Six pivots in a pallet truck's lift linkage share this pin. The hardest-worked one joins a crank to the fork frame.

- The crank is 40 mm thick, with a dry bush of 20 mm bore through it, and swings 56°.
- It sits between two 10 mm steel plates with reamed 20 mm bores. Their outer faces are 62 mm apart.
- The load across the pin is up to 37 kN.
- The pin goes in from one side only. It must be held there, without access to its far end, and must not turn in the plates.
- The plate on the near side can take an M5 thread, 14.5 mm from the pin's axis.
- Service: out with a hex key, no grease.

Yearly need: 1,800.

One-sided access asks for a head, and the head can do the locking as well. It is a flange 38 mm across and 4 mm thick, with a 5.5 mm hole 14.5 mm off centre. One M5 screw through it keeps the pin in and stops it from turning.

The shank is 19.95 mm in diameter and 65 mm long: 62 mm through the plates and 3 mm beyond. Its last 2 mm taper to about 17 mm, so it finds the second plate when the parts hang slightly out of line.

For a pin in two plates, the bending moment is F/8 × (crank + both plates + four gaps) = 37/8 × (40 + 20 + 4) = 296 N·m. Divided by 780 mm³, that is about 380 MPa, which calls for heat-treated 42CrMo4. I turn it from bar, then harden and grind the part where the dry bush runs.

The model, in build123d:

```python
"""Crank pin."""

from build123d import *

PLATE_T = 10
LINK_T = 20
CRANK_T = 40
LINK_GAP = 1
LUG_Y, WEB_Y = (LINK_T + PLATE_T) / 2 + LINK_GAP, (CRANK_T + PLATE_T) / 2 + LINK_GAP
STACK = 2 * LUG_Y + PLATE_T
CRANK_STACK = 2 * WEB_Y + PLATE_T
PIN_D = 19.95
PIN_HEAD_D = 38
PIN_HEAD_H = 4
LOCK_D = 5
LOCK_R = 14.5
PIN_TAIL = 3
RAM_LUG_T = 15
RAM_D = 40
RAM_LUG_Y = (RAM_D + RAM_LUG_T) / 2 + LINK_GAP
RAM_STACK = 2 * RAM_LUG_Y + RAM_LUG_T
BOX_L = 1200
CLEAR = {3: 3.4, 4: 4.5, 5: 5.5, 6: 6.6, 8: 9, 10: 11}


def holes(diameter, *spots):
    with Locations(*spots):
        Hole(diameter / 2, depth=2 * BOX_L)


def outline(*points, radius=0, plane=Plane.XY):
    """A closed outline; a third number is that corner's own radius."""
    with BuildSketch(plane) as sketch:
        with BuildLine():
            Polyline(*[p[:2] for p in points], close=True)
        make_face()
        for p in points:
            if r := p[2] if len(p) > 2 else radius:
                fillet(sketch.vertices().sort_by_distance((*p[:2], 0))[0], r)
    face = sketch.sketch.face()
    return face if face.normal_at().dot(plane.z_dir) > 0 else -face


def profile(points):
    """Half the section of a turned piece, from (diameter, z) points."""
    return outline(*[(d / 2, z) for d, z in points], plane=Plane.XZ)


def headed(length):
    return [(0, -length), (PIN_D - 3, -length), (PIN_D, 2 - length), (PIN_D, 0), (PIN_HEAD_D, 0), (PIN_HEAD_D, PIN_HEAD_H - 1), (PIN_HEAD_D - 2, PIN_HEAD_H), (0, PIN_HEAD_H)]


PIVOT_PIN, CRANKSHAFT_PIN, CYLINDER_PIN = [headed(stack + PIN_TAIL) for stack in (STACK, CRANK_STACK, RAM_STACK)]
points = CRANKSHAFT_PIN

with BuildPart() as part:
    revolve(profile(points), Axis.Z)
    holes(CLEAR[LOCK_D], (0, LOCK_R))

result = part.part
```
